Backbone of a piston burette's drive: it joins motor below to cylinder above.

Datum: piston axis, base plate's top; x right, y rear, mm.
- Base plate, M4 from below: (17, -31), (29.5, -24), (29.5, 0), (29.5, 24).
- Top plate at z 165: M3 at x 16.5 and 24.5, y ±31.
- Motor block, 48 wide, meets face x 26; left of x 17 it widens, to 53 at x 12 and 68 at x 6: M4 at y ±10, z 48 and 63.
- Light barriers, same face: M3 at y ±9.5, z 77.5 and 161.5; lead plugs, under 10, pass near y -5, z 90 and 141.
- Valve bracket on face x 33: M4 at y -30 and -19, z 51.
- Rear panel on face y 35: M3 at x 22.5, z 21 and 71.
- Moving carriage reaches x 6.5 at y ±34, 8.1 at y ±27 and, with its blade, 22 at y 0.
- Load along axis: 81 N dosing, 300 N stalled; stretch at 81 N below 0.01.
- 1,500 a year.

The force runs along the piston's axis, well to one side of the frame, so the frame bends more than it stretches. A flat 7 mm plate would open by about 0.05 mm at 81 N. Two flanges turn it into a channel with eleven times the stiffness, and the opening falls to about 0.0035 mm.

The channel is 70 mm wide and 21 deep, with a 7 mm web and 8 mm flanges. These thicknesses also take the screws: M4 in the web's end leaves 1.5 mm each side, and M3 sits in the middle of each flange. The flanges end at x 12, about 4 mm short of the carriage and only 0.7 mm short of the motor block where it widens, so they can't be deeper. Between the flanges are 54 mm, room for the block's 48 mm part.

An extruded 6063-T6 profile gives this section along its whole length, so each frame is only sawn, milled to 165 mm, drilled and tapped. Block screws are countersunk from outside. Two 10 mm holes let the barriers' plugs through the web.

CAD program (CadQuery, mm):

```python
"""Drive frame.

The solid stands on the brief's datum. The constants' heights count from the bench, 9 below the base plate's top,
and the x of panel_screws from the instrument's middle, 63 right of the piston axis; the code converts both.
"""

import math
import cadquery as cq


def tan(degrees):
    return math.tan(math.radians(degrees))


pitch = {3: 0.5, 4: 0.7, 6: 1}
tap_drill = {3: 2.5, 4: 3.3, 6: 5}
sunk_hole = {3: 3.4, 4: 4.8}
sunk_head = {3: 6.72, 4: 8.96}  # ISO 10642
foot_h, base_t = 5, 4
floor_z = foot_h + base_t
lobe_x = 63
burette_x = -lobe_x
web_x, web_t, frame_y, flange_x, flange_t, frame_top = 26, 7, 35, 12, 8, 174
frame_feet = [(17, -31), *[(web_x + web_t / 2, y) for y in (-24, 0, 24)]]
frame_heads = [(x, y) for x in (16.5, 24.5) for y in (-31, 31)]
block_screws = [(y, z) for y in (-10, 10) for z in (57, 72)]
carriage_z = 85.5
sensor_pitch = 19
sensor_heights = (carriage_z + 1, frame_top - 3.5)  # they trip 1 above the bottom and 3 below the top of the stroke
lead_hole, lead_holes = 10, [(-5, 99), (-5, 150)]  # y, z in the web; a plug passes
panel_screws = [(burette_x + 22.5, 30), (burette_x + 22.5, 80), (50, 84)]  # x, z
shelf_screws = [(-30, 60), (-19, 60)]  # y, z on the drive frame


def point_of(d):
    """Length of a 118 degree drill's point."""
    return d / 2 / tan(59)


def pilot_depth(d, deep):
    return deep + 3 * pitch[d]


def tapped_hole(d, deep):
    """A blind tapped hole that runs down from z = 0."""
    r, end = tap_drill[d] / 2, -pilot_depth(d, deep)
    return (
        cq.Workplane("XZ")
        .polyline([(0, 0), (d / 2, 0), (d / 2, -deep), (r, -deep), (r, end), (0, end - point_of(2 * r))])
        .close()
        .revolve(360, (0, 0), (0, 1))
        .val()
    )


frame_h, frame_tap = frame_top - floor_z, 8.5
frame_section = [(flange_x, -frame_y), (web_x + web_t, -frame_y), (web_x + web_t, frame_y), (flange_x, frame_y),
                 (flange_x, frame_y - flange_t), (web_x, frame_y - flange_t), (web_x, flange_t - frame_y), (flange_x, flange_t - frame_y)]
sensor_holes = [(s * sensor_pitch / 2, z) for z in sensor_heights for s in (-1, 1)]

frame = (
    cq.Workplane("XY")
    .polyline(frame_section)
    .close()
    .extrude(frame_h)
    .edges("|Z").filter(lambda e: abs(e.Center().x - web_x) < 0.1).fillet(2)
    .edges("|Z and (<X or >X)").fillet(1)
)

foot_tap = tapped_hole(4, frame_tap + 2).mirror("XY")
head_tap = tapped_hole(3, frame_tap)
shelf_tap = tapped_hole(4, frame_tap)

frame = (
    frame.copyWorkplane(cq.Workplane("XY"))
    .pushPoints(frame_feet)
    .cutEach(lambda loc: foot_tap.moved(loc), True)
    .copyWorkplane(cq.Workplane("XY", origin=(0, 0, frame_h)))
    .pushPoints(frame_heads)
    .cutEach(lambda loc: head_tap.moved(loc), True)
)

outside = cq.Workplane("YZ", origin=(web_x + web_t, 0, -floor_z))
frame = (
    frame.copyWorkplane(outside)
    .pushPoints(block_screws)
    .cskHole(sunk_hole[4], sunk_head[4], 90, web_t)
    .copyWorkplane(outside)
    .pushPoints(lead_holes)
    .hole(lead_hole, web_t)
    .copyWorkplane(outside)
    .pushPoints(sensor_holes)
    .hole(3, web_t)
)
for y, z in shelf_screws:
    spot = frame.copyWorkplane(outside).pushPoints([(y, z)])
    if abs(y) > frame_y - flange_t:
        frame = spot.cutEach(lambda loc: shelf_tap.moved(loc), True)
    else:
        frame = spot.hole(4, web_t)

frame = (
    frame.copyWorkplane(cq.Workplane("ZX", origin=(0, frame_y, 0)))
    .pushPoints([(z - floor_z, x - burette_x) for x, z in panel_screws[:2]])
    .hole(3, flange_t)
)

result = frame
```
